- Lines the hollow middle of a robot joint, so that a 22 mm cable bundle never touches spinning parts. It also carries the output's angle to an encoder at the rear. 1,500 a year.
- Distances run back from the output face. The tube turns with the output plate, which has a Ø37 recess 1.8 deep, eight M2 threads on Ø32 and a 28 bore.
- From 16.5 to 56 a rotor with 28.6 bore spins round it at up to 3,640 rpm.
- From 60.2 to 62.8 an encoder carrier, bore 27.2 H6 (27.2 to 27.213), must hold its angle by grip alone.
- From 64.4 to 66.4 comes a fixed board with a 27.8 hole.
- From 66.9 to 70.9 a ball bearing with 27 bore steadies the tube; it comes off with the cap.
- For service, the tube leaves forwards.

Removal toward the front decides the shape: no diameter behind the flange may grow toward the rear. It runs 27.8 through plate and rotor, 27.24 at the encoder carrier and 26.96 in the bearing.

Each step has its job. 27.8 leaves 0.4 mm all round to the spinning rotor. 27.24 grips the 27.2 carrier by 0.04 at most, a light press that can be pushed apart. Ordinary turning could lose that grip, so this seat is fine-turned to h6, 27.227 to 27.24, and gauged; at least 0.014 then remains. 26.96 lets the bearing slide off with the cap and clears the board by 0.4.

The bore is 25 from end to end, 3 mm more than the bundle, with chamfered mouths for the cables' sake. That leaves about 1 mm of wall at the bearing and 1.4 along the rotor.

I turn it from thick aluminium tube, boring first, while the wall is still stiff. The flange, Ø36.96 × 1.8, has eight countersunk holes, so the screws end flush with the output face.

The model, in CadQuery:

```python
"""Centre tube."""

import cadquery as cq

BORE = 25
EDGE, LEAD, FINE = 0.3, 0.5, 0.2  # broken edge, lead-in, edge of a slim ring
PLAY = 0.04
TIGHT = 0.04
CLEAR = {2: 2.2, 2.5: 2.7, 3: 3.4, 4: 4.2}

TUBE_PCD = 32
TUBE_BEARING = (27, 32, 4)  # extra thin series
FLANGE_D = 37
FLANGE_T = 1.8
FLANGE_SINK_D = 3.8
BRIM_T = 2.5
RING_AT, RING_W = 13.5, 17.5
BRIM_AT = RING_AT + RING_W
HOUSING_AT = BRIM_AT + BRIM_T
HOUSING_L = 22.5
RIM_T = 3.4
RIM_END = HOUSING_AT + HOUSING_L + RIM_T
STANDOFF_L = 5
BOARD_AT = RIM_END + STANDOFF_L
RING_T = 1.5
SENSOR_T = 0.9
SENSOR_GAP = 0.4
RINGS_AT = BOARD_AT - SENSOR_T - SENSOR_GAP - RING_T
COLLET_BORE = 27.2
COLLET_T = 1.4
COLLET_L = 2.6
COLLET_AT = RINGS_AT - COLLET_T
LENGTH = 70.5
SEAM = 0.1  # stays open, so that the cap always lands on its lugs
CAP_AT = HOUSING_AT + HOUSING_L + SEAM
CAP_L = LENGTH - CAP_AT
CAP_SEAT = CAP_L + 0.4
TUBE_D, TUBE_L = 27.8, CAP_AT + CAP_SEAT
TUBE_SEAT_D = TUBE_BEARING[0] - PLAY  # the bearing slides off with the cap
TUBE_OUT = [(TUBE_D, 0), (TUBE_D, COLLET_AT), (COLLET_BORE + TIGHT, COLLET_AT),
            (COLLET_BORE + TIGHT, COLLET_AT + COLLET_L), (TUBE_SEAT_D, COLLET_AT + COLLET_L + LEAD), (TUBE_SEAT_D, TUBE_L)]

flange = (
    cq.Workplane("XY")
    .circle((FLANGE_D - PLAY) / 2)
    .extrude(FLANGE_T)
    .faces("<Z").edges().chamfer(FINE)
    .faces(">Z").edges().chamfer(EDGE)
)

body = (
    cq.Workplane("XZ")
    .polyline([(0, 0), *[(d / 2, z) for d, z in TUBE_OUT], (0, TUBE_L)])
    .close()
    .revolve(360, (0, 0, 0), (0, 1, 0))
)

tube = (
    flange.union(body)
    .faces(">Z").workplane(origin=(0, 0, 0))
    .hole(BORE)
    .faces(">Z").edges().chamfer(FINE)
    .faces("<Z").edges(cq.selectors.RadiusNthSelector(0)).chamfer(EDGE)
    # countersunk screws from the front
    .faces("<Z").workplane(origin=(0, 0, 0))
    .polarArray(TUBE_PCD / 2, 0, 360, 8)
    .cskHole(CLEAR[2], FLANGE_SINK_D, 90, FLANGE_T)
)

result = tube
```
